A charger's socket has two small signal contacts, 40,000 a year in all. Each takes a 3 mm pin of the car's plug. Datum: the shoulder in the plastic casing that the contact rests against; z toward the plug, mm.

The pin should first touch at z 16 and needs at least 11 of depth from there. The casing leaves a bore of 5.5 round the contact ahead of the shoulder, narrowing to 5.2 at z 16. Behind it the bore is 7.2, and water must not pass there; a 1.5 mm O-ring cord is available. A second plastic piece presses on the contact from behind at z −5, through which a bore, 5.2 narrowing to 4.8, leads back to z −23. There a 0.5 mm² wire with a ferrule up to 2 across is connected, and a screwdriver can reach it from the side at z −19.

Current is under 0.1 A. Allow 20 N push and pull by the pin.

Phosphor bronze is springy and turns well, and silver plating keeps a signal contact reliable. The whole piece comes from 8 mm bar.

The front is 4.6 mm across and slit crosswise 12 mm deep, which makes four fingers. Their mouth is reamed to 2.8 mm over 4 mm of length, so they grip the 3 mm pin there. Behind that the bore opens to 3.2 mm and the pin runs free. A chamfer leads it in.

A 7 mm collar, 5 mm long, is held between the shoulder and the rear piece, and takes push and pull both ways. Its groove is 1.15 mm deep, which squeezes the O-ring by about a sixth in the 7.2 mm bore.

The tail is a 4.6 mm barrel with a 2.1 mm hole, 8 mm deep, for the ferrule. An M2 set screw from the side clamps it, so the wire can be changed.

The part in CadQuery (millimetres):

```python
"""Pilot sleeve."""

from math import radians, tan
import cadquery as cq

PILOT = dict(pin=3, tube=9.3, length=16, deep=13, slit=12, outside=4.6, collar=7, barrel=4.6, wire=2.1, screw=2)
SLEEVE_BAND = 4
COLLAR_T = 5
BARREL_L = 18
FERRULE_L = 8
BARREL_END = -COLLAR_T - BARREL_L  # a pillar terminal, which ends level with the rear piece's bore
CLAMP_SCREW = (0, 0, BARREL_END + FERRULE_L / 2)
GROOVE_W = 2
GROOVE_DEEP = 1.15
GRIP, RELIEF, REAMED, SLIT = 0.2, 0.2, 0.2, 0.6  # the fingers' bore is under the pin, the bore behind over it
UP = (True, True, False)


def ring(outside, inside, bottom, height):
    return cq.Workplane("XY", origin=(0, 0, bottom)).circle(outside / 2).circle(inside / 2).extrude(height)


def sleeve(pin, tube, length, deep, slit, outside, collar, barrel, wire, screw):
    """Four fingers grip the pin at their reamed mouth; a set screw clamps the wire's ferrule in the barrel."""
    mouth, bore, end, point = (pin - GRIP) / 2, (pin + RELIEF) / 2, BARREL_END, tan(radians(31))
    floor, drill = length - deep, mouth - REAMED / 2
    contact = (
        cq.Workplane("XZ")
        .polyline([
            (0, end + FERRULE_L + point * wire / 2), (wire / 2, end + FERRULE_L), (wire / 2, end), (barrel / 2, end), (barrel / 2, -COLLAR_T),
            (collar / 2, -COLLAR_T), (collar / 2, 0), (outside / 2, 0), (outside / 2, length), (mouth + 0.4, length), (mouth, length - 0.4),
            (mouth, length - SLEEVE_BAND), (bore, length - SLEEVE_BAND), (bore, floor + 1), (drill, floor + 1), (drill, floor), (0, floor - point * drill),
        ])
        .close()
        .revolve(360, (0, 0, 0), (0, 1, 0))
    )
    groove = ring(tube, collar - 2 * GROOVE_DEEP, -(COLLAR_T + GROOVE_W) / 2, GROOVE_W)
    clamp = cq.Workplane("YZ", origin=CLAMP_SCREW).circle(screw / 2).extrude(barrel)
    slits = cq.Workplane("XY", origin=(0, 0, length - slit))
    return (
        contact
        .cut(groove)
        .cut(clamp)
        .cut(slits.box(SLIT, collar, slit, centered=UP))
        .cut(slits.box(collar, SLIT, slit, centered=UP))
    )


result = sleeve(**PILOT)
```
